- Seals the open end of an electrical junction box against a flat metal plate, to IP65.
- Box end: 156 × 146 mm with its outer corners rounded to 6 mm, sawn, with 4 mm walls. Each corner has an 8 mm screw way centred at (±70, ±65) from the middle, with about 4 mm of metal between it and the inside.
- Plate: flat, 6.35 mm thick.
- Four M6 screws at those points squeeze the joint. Nothing else limits how far they close it.
- The space inside must stay open for wiring.
- Water jets, carton dust, traces of gear oil; 0 to 45 °C. The box is opened now and then for service.
- 3,200 a year.

A sawn end isn't truly flat, and the screws sit only at the corners, so the seal has to make up for gaps between them. I use 3 mm sheet and count on it being squeezed to 2.4 mm at the screws. Where the gap is 0.6 mm wider than that, the rubber only just touches and no longer seals. I want 0.3 mm of squeeze left everywhere, so the saw cut and the bow of the plate together may open the joint by 0.3 mm at most.

Nothing stops the screws at 2.4 mm. At the 10 N m that is usual for M6 each pulls some 8 kN, and the four would press the 27 cm² of rubber with about 12 MPa and crush it. So they must be turned in evenly, a little at a time, until the gap beside each screw measures 2.4 mm.

NBR stands the oil and the temperature. One stroke of a steel-rule die cuts outline, opening and holes together, which suits 3,200 a year in a flat shape.

The ring follows the box's end face: 4 mm wide along the walls and broader at the corners. The holes are 6.6 mm, close round the M6 screws, and 4.7 mm of rubber remains between each hole and the inside. Water that creeps along a screw therefore still has a seal ahead of it. The close holes also hold the soft ring in place while the joint is closed.

The model, in build123d:

```python
"""Lid gasket."""

import math
from build123d import *

def corners(x, y):
    return ((x, y), (-x, y), (-x, -y), (x, -y))


MIDDLE = ((0, 0),)
BOX_SIZE = (156, 146)
BOX_WALL = 4
BOX_SCREWS = corners(70, 65)
BOX_HOLE = 6.6
BOX_CORNER = 6
GASKET_THICK = 3
CUT = Mode.SUBTRACT


def outline(points, radius=0.0):
    with BuildSketch() as sketch:
        area = sum(a[0] * b[1] - a[1] * b[0] for a, b in zip(points, [*points[1:], points[0]]))
        Polygon(*(points if area > 0 else points[::-1]), align=None)
        if radius:
            fillet(sketch.vertices(), radius)
    return sketch.sketch


def oblong(width, height, radius=0.0, at=(0, 0)):
    return outline([(at[0] + x, at[1] + y) for x, y in corners(width / 2, height / 2)], radius)


def slab(sketch, z0, z1, mode=Mode.ADD, on=Plane.XY, draft=0.0):
    """The sketch, extruded from z0 to z1; with draft it narrows toward z1."""
    return extrude(on.offset(z0) * sketch, abs(z1 - z0), dir=on.z_dir * math.copysign(1, z1 - z0), taper=draft, mode=mode)


def turned(profile, mode=Mode.ADD, on=Plane.XY, at=MIDDLE):
    """The profile (radius, z), revolved about the plane's normal at each of the spots."""
    solid = Solid.revolve(Plane.XZ * outline(profile).face(), 360, Axis.Z)
    return add([on.location * Pos(*spot) * solid for spot in at], mode=mode)


def disc(radius, z0, z1, mode=Mode.ADD, on=Plane.XY, at=MIDDLE, draft=0.0):
    return turned([(0, z0), (radius, z0), (radius - abs(z1 - z0) * math.tan(math.radians(draft)), z1), (0, z1)], mode, on, at)


def box_inside():
    x, y = (size / 2 - BOX_WALL for size in BOX_SIZE)
    quarter = [(x, y - 12), (x - 8, y - 12), (x - 12, y - 8), (x - 12, y)]
    return [(sx * u, sy * v) for sx, sy in corners(1, 1) for u, v in quarter[::sx * sy]]


def box_slice(thickness, hollow, hole=BOX_HOLE):
    slab(oblong(*BOX_SIZE, BOX_CORNER), 0, thickness)
    disc(hole / 2, 0, thickness, CUT, at=BOX_SCREWS)
    if hollow:
        slab(outline(box_inside()), 0, thickness, CUT)


with BuildPart() as part:
    box_slice(GASKET_THICK, True)

result = part.part
```
